Job: hold a drone's rotor motor on the end of its arm. Datum: centre of the motor's seat, x outward along the arm, z up, mm.

The motor's base is 36 across, with four M3 threads on a 25 circle at 45°. Its bell, 44 across, turns from z = 4.5 up to 22. Its leads go down through the seat round x = -13.5 with an 11.9 x 5.3 plug, then inboard through the arm. A split rubber grip, 13 across and 3.5 long, holds them in the pod from x = -32 to -28.5, centred 5 below the arm's axis.

The arm is a thin-walled laminate tube, 25 outside, which ends at x = -32 and may be gripped as far as x = -64. A level 3 mm pin crosses it at x = -37. The arm rises 6° outward, so the inboard side of the seat lies lowest.

A round cover closes the underside at z = -14, with three M2 screws on a 23.5 radius, at 0, 120 and 240°. Thrust is 30 N upward and motor torque 0.6 N m. Rain falls straight in and must run out. 800 a year.

Motor seat, tube bore and cover face must stay true to each other, and 800 a year is too few for a casting die, so I mill the pod from 6061-T6.

The motor sits in a cup 12 mm deep, 54 mm outside and 51 inside, which leaves 3.5 mm round the bell. The seat is 2.5 mm thick. A 15 x 8 mm slot passes the plug, and a 4 mm drain lies inboard of the motor's base.

Below is a room for screws and leads, with three bosses for the cover.

A set screw would dent a thin laminate tube. The sleeve instead has a 1.2 mm slit and closes round the tube with two M2.5 screws, held in a keel 15.3 mm below the axis, clear of the bore. The cross pin, pressed into a 2.98 mm hole, stops the pod from turning or sliding off if the clamp relaxes.

The part in CadQuery (millimetres):

```python
"""Motor pod."""

import math
import cadquery as cq

TUBE_SEAT = 25.1
TUBE_PIN_D = 3
TUBE_PIN_INSET = 5
PIN_SINK = 3.6
POD_D, POD_TOP, POD_BOTTOM, POD_CUP_D = 54, 12, -14, 51
SEAT_T = 2.5
NECK_W, SLEEVE_D, SLEEVE_FROM, SLEEVE_TO, POD_TUBE_END = 30, 28, -64, -30, -32
KEEL_DROP, KEEL_R, KEEL_END = 15.3, 3.5, -41
PINCH_STATIONS, PINCH_SEAT = (-59, -50), 3
SLIT_W, SLIT_R, SLIT_END, SLIT_DROP = 1.2, 20, -48, 30
POD_WAY_D, POD_WAY_DROP, POD_WAY_END, POD_BUSH_LENGTH = 13, 5, -26.5, 3.5
DRAIN_D, DRAIN_AT = 4, -22  # at the cup's lowest point
LEAD_SLOT_AT, LEAD_SLOT = -13.5, (15, 8)  # passes the motor's plug, and stands clear of its leads
MOTOR_HOLE_R, MOTOR_SHAFT_HOLE = 12.5, 10  # motor base: 4 x M3 on 25 mm
COVER_SCREW_R = 23.5
COVER_SCREW_ANGLES = (0, 120, 240)
SCREW_CLEAR = {1.6: 1.8, 2: 2.4, 2.5: 2.9, 3: 3.4, 4: 4.5}


def polar(radius, angles):
    return [(radius * math.cos(math.radians(a)), radius * math.sin(math.radians(a))) for a in angles]


COVER_SCREWS = polar(COVER_SCREW_R, COVER_SCREW_ANGLES)

pod = (
    cq.Workplane("XY", origin=(0, 0, POD_BOTTOM))
    .circle(POD_D / 2)
    .extrude(POD_TOP - POD_BOTTOM)
    .moveTo(SLEEVE_TO / 2, 0)
    .rect(-SLEEVE_TO, NECK_W)
    .extrude(POD_TOP - POD_BOTTOM)
    .edges("|Z and (not <X) and (not >X)")
    .fillet(6)
)

# The sleeve, with a keel that carries the pinch screws
flank = math.degrees(math.asin((SLEEVE_D / 2 - KEEL_R) / KEEL_DROP))
(y0, z0), (y1, z1) = polar(SLEEVE_D / 2, [-flank])[0], polar(KEEL_R, [-flank])[0]
sleeve = (
    cq.Workplane("YZ", origin=(SLEEVE_FROM, 0, 0))
    .moveTo(y0, z0)
    .threePointArc((0, SLEEVE_D / 2), (-y0, z0))
    .lineTo(-y1, z1 - KEEL_DROP)
    .threePointArc((0, -KEEL_DROP - KEEL_R), (y1, z1 - KEEL_DROP))
    .close()
    .extrude(SLEEVE_TO - SLEEVE_FROM)
)
pod = pod.union(sleeve)

# The keel runs out into the pod's underside
runout = (
    cq.Workplane("XZ")
    .polyline([(KEEL_END, POD_BOTTOM), (KEEL_END - 10, POD_BOTTOM - 10), (0, POD_BOTTOM - 10), (0, POD_BOTTOM)])
    .close()
    .extrude(SLEEVE_D / 2, both=True)
)
bore = (
    cq.Workplane("XY")
    .polyline([
        (SLEEVE_FROM, 0),
        (SLEEVE_FROM, (TUBE_SEAT + 0.8) / 2),
        (SLEEVE_FROM + 0.4, TUBE_SEAT / 2),
        (POD_TUBE_END, TUBE_SEAT / 2),
        (POD_TUBE_END, 0),
    ])
    .close()
    .revolve(360, (0, 0, 0), (1, 0, 0))
)
cup = cq.Workplane("XY").circle(POD_CUP_D / 2).extrude(POD_TOP)
pod = pod.cut(runout).cut(bore).cut(cup)

# The room for the motor's screws and leads, with three bosses for the cover. Its notch reaches past the cover and drains it
room = (
    cq.Sketch()
    .circle(POD_CUP_D / 2)
    .push(COVER_SCREWS)
    .circle(3, mode="s")
    .reset()
    .vertices()
    .filter(lambda v: math.hypot(v.X, v.Y) > POD_CUP_D / 2 - 0.1)
    .fillet(3.2)
    .reset()
)
notch_length = -POD_TUBE_END - POD_BUSH_LENGTH
notch = (
    cq.Workplane("XY", origin=(0, 0, POD_BOTTOM))
    .moveTo(-notch_length / 2, 0)
    .rect(notch_length, POD_WAY_D + 1)
    .extrude(-SEAT_T - POD_BOTTOM)
    .edges("|Z")
    .fillet(3.2)
)
pod = pod.cut(
    cq.Workplane("XY", origin=(0, 0, POD_BOTTOM)).placeSketch(room).extrude(-SEAT_T - POD_BOTTOM)
).cut(notch)

seat_holes = (
    cq.Workplane("XY")
    .circle(MOTOR_SHAFT_HOLE / 2)
    .polarArray(MOTOR_HOLE_R, 45, 360, 4)
    .circle(SCREW_CLEAR[3] / 2)
    .pushPoints([(LEAD_SLOT_AT, 0)])
    .slot2D(*LEAD_SLOT, 90)
    .pushPoints([(DRAIN_AT, 0)])
    .circle(DRAIN_D / 2)
    .extrude(-SEAT_T)
)
way = (
    cq.Workplane("YZ", origin=(POD_TUBE_END, 0, -POD_WAY_DROP))
    .circle(POD_WAY_D / 2)
    .extrude(POD_WAY_END - POD_TUBE_END)
)
cover_holes = cq.Workplane("XY", origin=(0, 0, POD_BOTTOM)).pushPoints(COVER_SCREWS).circle(1).extrude(6.5)
pod = pod.cut(seat_holes).cut(way).cut(cover_holes)

# The press fit of a tube's cross pin, with a lead-in at its +y end
pod = pod.copyWorkplane(
    cq.Workplane("ZX", origin=(POD_TUBE_END - TUBE_PIN_INSET, SLEEVE_D / 2, 0))
).cskHole(TUBE_PIN_D - 0.02, PIN_SINK, 90, SLEEVE_D)

slit = (
    cq.Workplane("XZ")
    .center(SLIT_END - 20, -SLIT_DROP)
    .slot2D(40 + 2 * SLIT_R, 2 * SLIT_R)
    .extrude(SLIT_W / 2, both=True)
)
pod = pod.cut(slit)

for d, y, sense in ((2.5, 0, -1), (SCREW_CLEAR[2.5], 0, 1), (5, PINCH_SEAT, 1)):
    pod = pod.cut(
        cq.Workplane("XZ", origin=(0, y, -KEEL_DROP))
        .pushPoints([(x, 0) for x in PINCH_STATIONS])
        .circle(d / 2)
        .extrude(-sense * 15)
    )

result = pod
```
